A gantry runway rests on posts whose heads are never quite level. One piece per post must carry the beam at a height that can be set and then locked.

- Above: the beam's flat lower flange, 150 mm wide, centred on the post. Two toe clamps hold it down from above.
- Through it: four M16 levelling bolts in a 190 mm square about the post's axis. They pass through the clamps and stand in the post's head below. The piece must keep its height on them.
- Load: 10 kN down, at worst all under the beam's web.
- Room: 260 mm square.
- Damp, dusty hall.
- 120 a year.

The plate has to hold its height on the bolts, so its own four holes are threaded M16. The bolts then carry it, with no nuts against its underside.

A 240 mm square leaves 25 mm from each bolt's axis to the edge. The bolts clear the beam's flange by 95 − 8 − 75 = 12 mm.

Thickness follows from thread and bending. At 20 mm the thread is 1.25 diameters long. With 10 kN in the middle of the 190 mm between bolts, the moment is 475 N m. The section modulus is 240 × 20² / 6 = 16,000 mm³, so the stress is 30 MPa, low for S235.

The outline is laser-cut with 8 mm corners. The holes are drilled in a jig, which keeps ten plates interchangeable, and paint protects the rest.

The model, in CadQuery:

```python
"""Saddle."""

import cadquery as cq

STUD_GRID = 190
SADDLE, SADDLE_T = 240, 20


plate = (
    cq.Workplane("XY")
    .rect(SADDLE, SADDLE)
    .extrude(SADDLE_T)
    .edges("|Z")
    .fillet(8)
    .cut(
        cq.Workplane("XY")
        .rarray(STUD_GRID, STUD_GRID, 2, 2)
        .circle(16 / 2)
        .extrude(SADDLE_T)
    )
)

result = plate
```
